- The lowest skirt of a three-wheeled indoor robot: it keeps shoes and cables away from the wheels.
- Heights are from the floor, radii from the robot's axis.
- It hangs on a round chassis plate, radius 238, underside at 33. Six M4 threads lie at radius 227, at 5, 55, 125, 175, 245 and 295°.
- Above it, the next cover ends at height 89, with an inside radius of 262. No gap may show between them.
- Three drive wheels, 152 in diameter, at 90, 210 and 330°, reach out to radius 245. They are taken out downward, after a move of 3 outward off their spigots.
- Three castors at 30, 150 and 270° reach radius 244; their screws end at the plate's underside, 26 to each side.
- The robot crosses 20 mm thresholds.
- Kicks and trolley wheels; no force is specified.
- 1,000 a year.

A thousand rings a year, with openings all round, point to one injection moulding. I choose PC-ABS for its toughness, 3 mm thick.

The section is an L. A flat flange lies under the chassis plate, with its underside 30 mm above the floor, 10 mm over a threshold. From it a wall rises to 96 mm, 7 mm up inside the next cover, so no gap shows from the side. The wall leans out by about 5°, from radius 250.5 to 256. That frees it from the mould and leaves some 5 mm round wheels and castors.

Openings 156 mm wide let the ring pass the wheels, and 64 mm ones clear the castors and their screws. They cut the flange into six lengths, with one screw near the middle of each. A ring this size shrinks by a varying amount, so the holes are radial slots, 6 × 4.5 mm. Six nozzles on the flange fill it evenly.

A wheel can't drop straight out past the ring. Once 3 mm out, off its spigot, it reaches radius 248, and the opening ends at 245.5. So the ring comes off first, by its six screws.

How hard a kick it survives has to be tested. If the twelve inside corners where the openings meet the wall were sharp, a crack would start there, so they have a radius of 1.5 mm, half the wall's thickness. On the wall it begins 77 mm from the middle of a wheel's opening, and the wheel reaches only 76 mm to each side.

A cable that lies on the floor still slips under the ring, through the 30 mm gap. Where the robot drives, such cables must lie under ramps no higher than 20 mm.

The part in build123d (millimetres):

```python
"""Bumper."""

import math
from build123d import *

CUT = Mode.SUBTRACT
CLEAR = {2: 2.4, 3: 3.4, 4: 4.5, 5: 5.5, 6: 6.6, 12: 12.5}
WALL = 3.0
SHRINK_SLOT = 1.5  # the screw holes of the large moulded rings are so much longer than wide, for the scatter of their shrinkage
COVE = WALL / 2
WHEEL_ANGLES = (90, 210, 330)
WHEEL_NOTCH = (190, 78, 6)  # from this radius, half width, corner: it lets the ring pass a wheel
CASTOR_R = 194
CASTOR_ANGLES = (30, 150, 270)
CASTOR_SLOT_END = (142, 4)  # its radius and corner
CASTOR_SCREWS = [(x, y) for x in (-26, 26) for y in (-24, 24)]
BUMPER_SCREW_R, BUMPER_ANGLES = 227, [a + b for a in CASTOR_ANGLES for b in (-25, 25)]
BUMPER = [(214, 30), (247.5, 30), (250.5, 35), (256, 96), (253, 96), (247.7, 36.5, 2 * COVE), (245.6, 33, 2 * COVE), (214, 33)]  # it is screwed on from below


def oblong(w, h, r=0, x=0, y=0):
    return [(x - w / 2, y - h / 2, r), (x + w / 2, y - h / 2, r), (x + w / 2, y + h / 2, r), (x - w / 2, y + h / 2, r)]


def outline(corners, z=0, grow=0):
    """A closed wire through corners (x, y) or (x, y, radius), moved outward by grow."""
    points = [Vector(c[0], c[1], z) for c in corners]
    hand = math.copysign(1, sum(a.cross(b).Z for a, b in zip(points, points[1:] + points[:1])))
    stations = []
    for k, p in enumerate(points):
        a, b = (p - points[k - 1]).normalized(), (points[(k + 1) % len(points)] - p).normalized()
        turn = math.atan2(a.cross(b).Z, a.dot(b))
        p = p + Vector(a.Y + b.Y, -a.X - b.X) * (hand * grow / (1 + a.dot(b)))
        r = corners[k][2] + grow * hand * math.copysign(1, turn) if len(corners[k]) > 2 and corners[k][2] else 0
        reach = r * math.tan(abs(turn) / 2)
        stations.append((p - a * reach, p + (b - a).normalized() * r * (1 / math.cos(turn / 2) - 1), p + b * reach) if r else (p, p, p))
    edges = []
    for (start, middle, end), following in zip(stations, stations[1:] + stations[:1]):
        if (end - start).length > 1e-6:
            edges.append(Edge.make_three_point_arc(start, middle, end))
        if (following[0] - end).length > 1e-6:
            edges.append(Edge.make_line(end, following[0]))
    return Wire(edges)


def prism(corners, z0, z1, draft=0, grow=0):
    """An outline drawn from z0 to z1; it widens on the way by the draft angle."""
    if not draft:
        return Solid.extrude(Face(outline(corners, z0, grow)), (0, 0, z1 - z0))
    return Solid.make_loft([outline(corners, z0, grow), outline(corners, z1, grow + abs(z1 - z0) * math.tan(math.radians(draft)))], ruled=True)


def peg(d, z0, z1, x=0, y=0, draft=0):
    """A round of diameter d at z0; it widens toward z1 by the draft angle."""
    plane, h = Plane((x, y, z0), x_dir=(1, 0, 0), z_dir=(0, 0, z1 - z0)), abs(z1 - z0)
    return Solid.make_cone(d / 2, d / 2 + h * math.tan(math.radians(draft)), h, plane) if draft else Solid.make_cylinder(d / 2, h, plane)


def radial(corners):
    """The half section (radius, z) of a round piece."""
    return Plane.XZ * Face(outline(corners))


def ring_slots(r, angles, z0, z1, draft=0):
    """Radial slots for the M4 screws of a large moulded ring."""
    return [Rot(0, 0, a) * prism(oblong(CLEAR[4] + SHRINK_SLOT, CLEAR[4], CLEAR[4] / 2, r), z0, z1, draft) for a in angles]


def wheel_notches(z0, z1):
    r, half, corner = WHEEL_NOTCH
    return [Rot(0, 0, a) * prism([(r, -half, corner), (260, -half), (260, half), (r, half, corner)], z0, z1) & peg(491, z0, z1) for a in WHEEL_ANGLES]


def around(r, angle, z=0):
    """A place on a radius, with its x along the rim and its y pointing outward."""
    return Rot(0, 0, angle - 90) * Pos(0, r, z)


CASTOR_PLACES = [around(CASTOR_R, a) for a in CASTOR_ANGLES]


def castor_slots(half, z0, z1):
    r, corner = CASTOR_SLOT_END
    return [place * prism(oblong(2 * half, 120, corner, 0, r + 60 - CASTOR_R), z0, z1) & peg(491, z0, z1) for place in CASTOR_PLACES]


def eased(opening):
    """An opening with its two corners at the wall rounded, since a kick would start a crack in sharp ones."""
    solid = opening.solid()
    return solid.fillet(COVE, solid.edges().filter_by(Axis.Z).filter_by(lambda e: math.hypot(e.center().X, e.center().Y) > 245))


with BuildPart() as p:
    revolve(radial(BUMPER), Axis.Z)
    openings = wheel_notches(29, 34) + castor_slots(CASTOR_SCREWS[-1][0] + 6, 29, 34)
    add([eased(opening) for opening in openings] + ring_slots(BUMPER_SCREW_R, BUMPER_ANGLES, 29, 34), mode=CUT)

result = p.part
```
